The drone's 13.5 kg battery is lowered by hand between two side beams, often in a hurry. One guide on each beam has to steer it down and then carry it.

Datum: the beam's inner face, at mid-height. The beam is 60 mm high and has M4 threads 22 mm above and below the datum. The battery's flank passes 12 mm from that face. In the flank is an upright slot, 30.4 mm wide, open at the bottom, whose floor lies 20.5 mm from the beam. The slot's ceiling comes to rest level with the beam's top, and a 45° bevel of about 5 mm joins ceiling and floor.

A 3 g landing puts 200 N down on each guide; a sideways jolt puts 400 N on one. Wet, dusty, and rubbed at every change. 600 a year.

The guide has to slide well, take knocks and present a shaped nose, so it is a moulded shell in PA6-GF30 with 2.5 mm walls, open toward the beam.

It is 30 mm wide, 60 mm high and stands 20 mm out, which with the draft leaves about 0.4 mm on each side in the slot and 0.5 mm to its floor. The top narrows to 22 mm over its last 6 mm, and its front edge has a 5 mm chamfer at 45°. So the battery may arrive some millimetres off in both directions and still find its way. The same top then carries it.

Two bosses stand over the beam's threads. Their screw heads sit on floors 3 mm thick, deep inside, where the battery can't catch them. The 200 N act about 16 mm out from the beam and try to tip the guide about its lower edge; the upper screw, 52 mm higher, holds that with about 60 N.

CAD program (CadQuery, mm):

```python
"""Battery guide. z = 0 lies on the side beam; its tapered and chamfered top leads the battery in both ways, and carries it."""

import math

import cadquery as cq

SIDE_H = 60
SIDE_PORT = 22
GUIDE_W = 30
GUIDE_DEPTH = 20
GUIDE_WALL = 2.5
GUIDE_LEAD = 5


def mirrored(half):
    """An outline from its corners on the +u side."""
    return half + [(-u, v) for u, v in half[::-1]]


def taper(at, d, far_d, length):
    return cq.Workplane(obj=cq.Solid.makeCone(d / 2, far_d / 2, length, cq.Vector(*at), cq.Vector(0, 0, 1)))


CHORDS = (-SIDE_PORT, SIDE_PORT)  # y of the beam's two M4 threads; y points up


def guide_body(inset=0):
    corners = mirrored([
        (GUIDE_W / 2 - inset, inset - SIDE_H / 2),
        (GUIDE_W / 2 - inset, SIDE_H / 2 - 6 - inset / 2),
        (GUIDE_W / 2 - 4 - inset * 0.6, SIDE_H / 2 - inset),
    ])
    outline = (
        cq.Sketch()
        .polygon(corners + corners[:1])
        .vertices("not >Y").fillet(3)
        .reset()
        .vertices(">Y").fillet(1.5)
        .reset()
    )
    body = cq.Workplane("XY").placeSketch(outline).extrude(GUIDE_DEPTH - inset, taper=0.8)

    # the 45 degree lead lies on y + z = reach
    reach = SIDE_H / 2 + GUIDE_DEPTH - GUIDE_LEAD - inset * math.sqrt(2)
    lead = (
        cq.Workplane("YZ")
        .polyline([(reach - GUIDE_DEPTH, GUIDE_DEPTH), (SIDE_H / 2, reach - SIDE_H / 2), (SIDE_H / 2, GUIDE_DEPTH)])
        .close()
        .extrude(GUIDE_W, both=True)
    )
    return body.cut(lead)


guide = guide_body().cut(guide_body(GUIDE_WALL))
for y in CHORDS:
    boss = taper((0, y, 0), 13, 13.6, GUIDE_DEPTH - 1)
    guide = guide.union(guide_body(GUIDE_WALL / 2).intersect(boss))
for y in CHORDS:
    guide = guide.cut(taper((0, y, 3), 8.6, 9.2, GUIDE_DEPTH))
    guide = guide.cut(cq.Workplane("XY").center(0, y).circle(4.6 / 2).extrude(4))

result = guide
```
